Design the last gear of a model-aircraft servo, which also carries the control horn. Datum: its underside on the axis, z up, neutral toward +y. Sizes in mm.

- Sensor shaft: 1.3, flat leaving 1.0 and facing −y, from z 0 to 2.4. It must turn without play.
- Driving pinion: glass-filled nylon, 7 teeth, module 0.4, 20°, shift +0.2, tip 3.8, axis 6.0 toward −y, z −0.35 to 3.7.
- Bearing: ABS, bore 4.06, z 3.85 to 6.0; its boss is 5.4 across from z 3.85 to 4.65.
- Stop ribs: z 3.85 to 4.65, radius 2.7 to 4.98, faces 105° either side of +y. Travel is ±90°.
- Horn: 25-tooth 3.9 spline, top at z 8.1, 1.7 tapping screw.

Loads: 0.15 N m at stall, 0.05 lasting; 15 N sideways at z 7.0; 45 N down when a horn is fitted. It runs greased, in dry or damp air; 200,000 a year.

A 6.0 mm centre distance at module 0.4 makes 30 teeth in all, so this wheel has 23. At stall they carry 0.15 N m / 4.6 mm = 33 N. Over a 3.6 mm face the roots see about 63 MPa. Acetal takes about 65, so the margin is thin and needs testing. It also slides well in ABS and against glass-filled nylon.

Wheel, 4.0 mm journal, spline and stop are one moulding. The stop lug is 30° wide, so it meets the ribs at 90°, and it overlaps them by 0.55 mm in height. It fills teeth that never reach the pinion.

The D-shaped bore is 0.03 mm tight across the shaft's flat, which removes play. A ring cored 2.2 mm deep from below evens out the walls; three spokes across it carry the gates. The horn screw gets a 1.4 mm pilot hole, 3.8 mm deep, which stops 1.9 mm above the shaft's bore.

The part in build123d (millimetres):

```python
"""Output gear."""

import math
from build123d import *

roof = 0.95
cover_h = 2.5
middle_h = 13.5
tower_h = 8.5
lead_in, inner_r = 0.3, 0.3
seam_z = cover_h + middle_h
well_depth = 1.6  # from the joint under the servo's top case down to the floor that carries the gear train
deck_z = seam_z - well_depth
bearing_boss_d = 5.4
boss_h = 0.8
thrust_h = 0.15
stages = [(0.2, 9, 47), (0.2, 13, 47), (0.3, 9, 31), (0.4, 7, 23)]
mesh_ways = [90, 90, 270, 90]  # from each pinion to its wheel
pressure_angle = 20
shifts = [0.6, 0, 0.55, 0.2]  # pinions out and wheels in, in modules
pinion_tips, wheel_tips = [2.4, 3.1, 3.6, 3.8], [9.66, 9.72, 9.56, 9.58]  # diameters
backlashes = [0.04, 0.03, 0.025, 0.025]  # off the wheels' teeth; the running play adds about 0.03
root_round = 0.4  # in modules
wheel_clearance = 0.065  # under the pinions' tips
swells = [0.01, 0, 0, 0]  # the unfilled nylon wheel is moulded this share small, and grows as it takes up water
faces = [0.7, 1.0, 1.6, 3.6]  # wheel widths
wheel_gap = 0.35
end_play = 0.15
bore_chamfer = 0.15
gates = 3
gate_r = 2.3
gate_pocket_depth = 0.2
first_z = deck_z + thrust_h
second_z = first_z + faces[0] + wheel_gap
third_z = second_z + faces[1] + wheel_gap
output_z = third_z + faces[2] + wheel_gap
tower_ceiling = tower_h - roof
thrust_z = seam_z + tower_ceiling - boss_h - end_play  # top of both gear stacks
centres = [module * (pinion + wheel) / 2 for module, pinion, wheel in stages]
spline_d, spline_root_d, spline_teeth, spline_top_z, spline_h, spline_chamfer = 3.9, 3.55, 25, 27.0, 2.2, 0.15
spline_land = 0.2  # share of the pitch at tip and root
horn_hole_d, horn_hole_depth, horn_hole_chamfer = 1.4, 3.8, 0.05
journal_d = 4.0
shoulder_d = 5.0
hub_d, rim_d, coring_depth, spoke_w = 3.2, 6.0, 2.2, 1.0
lug_r, lug_angle, lug_gap = 4.7, 30, 0.25
key_fit, flat_grip = 0.02, 0.04  # the D-shaped bore is easy on its diameter; its flat takes up the play
pot_shaft_d = 1.3
pot_shaft_flat = 1.0
pot_key_l = 2.4
UP = (Align.CENTER, Align.CENTER, Align.MIN)
DOWN = (Align.CENTER, Align.CENTER, Align.MAX)


def level(z):
    return Plane.XY.offset(z)


def polar(r, angle):
    return r * math.cos(math.radians(angle)), r * math.sin(math.radians(angle))


def keyed(d, flat):
    """A circle with one flat, at that distance toward -y."""
    with BuildSketch() as sketch:
        Circle(d / 2)
        with Locations((0, -flat)):
            Rectangle(d, d, align=(Align.CENTER, Align.MAX), mode=Mode.SUBTRACT)
    return sketch.sketch


def sector(inner, outer, start, end):
    with BuildSketch() as sketch:
        with BuildLine():
            CenterArc((0, 0), outer, start, end - start)
            CenterArc((0, 0), inner, start, end - start)
            Line(polar(inner, start), polar(outer, start))
            Line(polar(inner, end), polar(outer, end))
        make_face()
    return sketch.sketch


def funnel(d, size=lead_in):
    """The lead-in at the mouth of a hole that runs along +z."""
    return Solid.make_cone(d / 2 + size, d / 2, size)


def involute_teeth(module, teeth, profile_shift, backlash, tip_r, root_r, phase):
    """A spur gear's outline with fully rounded roots, and the middle of one tooth at the angle phase."""
    alpha = math.radians(pressure_angle)
    pitch_r = module * teeth / 2
    base_r = pitch_r * math.cos(alpha)
    thickness = module * (math.pi / 2 + 2 * profile_shift * math.tan(alpha)) - backlash

    def half_angle(r):
        roll = math.acos(min(base_r / r, 1))
        return math.degrees(thickness / (2 * pitch_r) + math.tan(alpha) - alpha - math.tan(roll) + roll)

    start_r = max(root_r + root_round * module, base_r)
    radii = [start_r + (tip_r - start_r) * k / 4 for k in range(5)]
    rising = [polar(r, -half_angle(r)) for r in radii]
    falling = [polar(r, half_angle(r)) for r in reversed(radii)]
    half_gap = 180 / teeth - half_angle(start_r)
    root = [polar(start_r - (start_r - root_r) * down, 180 / teeth - half_gap * across) for across, down in (polar(1, a) for a in range(0, 181, 30))]
    with BuildLine() as tooth:
        Spline(*rising)
        ThreePointArc(rising[-1], (tip_r, 0), falling[0])
        Spline(*falling)
        Spline(*root)
    with BuildSketch() as sketch:
        make_face([edge.rotate(Axis.Z, phase + k * 360 / teeth) for k in range(teeth) for edge in tooth.edges()])
    return sketch.sketch


def wheel_teeth(stage):
    module, _, teeth = stages[stage]
    root_r = centres[stage] - pinion_tips[stage] / 2 - wheel_clearance
    dry = 1 - swells[stage]
    return involute_teeth(dry * module, teeth, -shifts[stage], backlashes[stage], dry * wheel_tips[stage] / 2, dry * root_r, mesh_ways[stage] + 180 + 180 / teeth)


lug_top = seam_z + tower_ceiling - lug_gap - output_z
top = spline_top_z - output_z
step = 360 / spline_teeth
with BuildPart() as spline:
    corners = [(spline_root_d, (spline_land - 1) / 2), (spline_d, -spline_land / 2), (spline_d, spline_land / 2), (spline_root_d, (1 - spline_land) / 2)]
    with BuildSketch(level(top - spline_h)):
        Polygon(*[polar(d / 2, 90 + (k + part) * step) for k in range(spline_teeth) for d, part in corners], align=None)
    extrude(amount=spline_h)
    with Locations((0, 0, top)):
        Cone(spline_d / 2 - spline_chamfer * 1.5 + spline_h, spline_d / 2 - spline_chamfer * 1.5, spline_h, align=DOWN, mode=Mode.INTERSECT)
with BuildPart() as coring:
    with BuildSketch():
        Circle(rim_d / 2)
        Circle(hub_d / 2, mode=Mode.SUBTRACT)
    extrude(amount=coring_depth)
    fillet(coring.edges().group_by(Axis.Z)[-1], inner_r)
    # Spokes, which carry the sunk gate marks
    with Locations((0, 0, gate_pocket_depth)):
        with PolarLocations(gate_r, gates):
            Box(rim_d / 2, spoke_w, coring_depth, align=UP, mode=Mode.SUBTRACT)
with BuildPart() as gear:
    extrude(wheel_teeth(3), amount=faces[3])
    Cylinder(shoulder_d / 2, thrust_z - output_z, align=UP)
    Cylinder(journal_d / 2, top - spline_h, align=UP)
    add(spline.part)
    # Stop lug, standing on the teeth that never come into mesh
    extrude(sector(bearing_boss_d / 2 + end_play, lug_r, 90 - lug_angle / 2, 90 + lug_angle / 2), amount=lug_top, dir=(0, 0, 1))
    # Coring and the D-shaped bore for the potentiometer's shaft
    add(coring.part, mode=Mode.SUBTRACT)
    extrude(keyed(pot_shaft_d + key_fit, pot_shaft_flat - pot_shaft_d / 2 - flat_grip), amount=pot_key_l, mode=Mode.SUBTRACT)
    add(funnel(pot_shaft_d + key_fit, bore_chamfer), mode=Mode.SUBTRACT)
    # Pilot hole for the horn's 1.7 mm tapping screw
    with Locations((0, 0, top)):
        Cylinder(horn_hole_d / 2, horn_hole_depth, align=DOWN, mode=Mode.SUBTRACT)
    with Locations(Location((0, 0, top), (180, 0, 0))):
        add(funnel(horn_hole_d, horn_hole_chamfer), mode=Mode.SUBTRACT)

result = gear.part
```
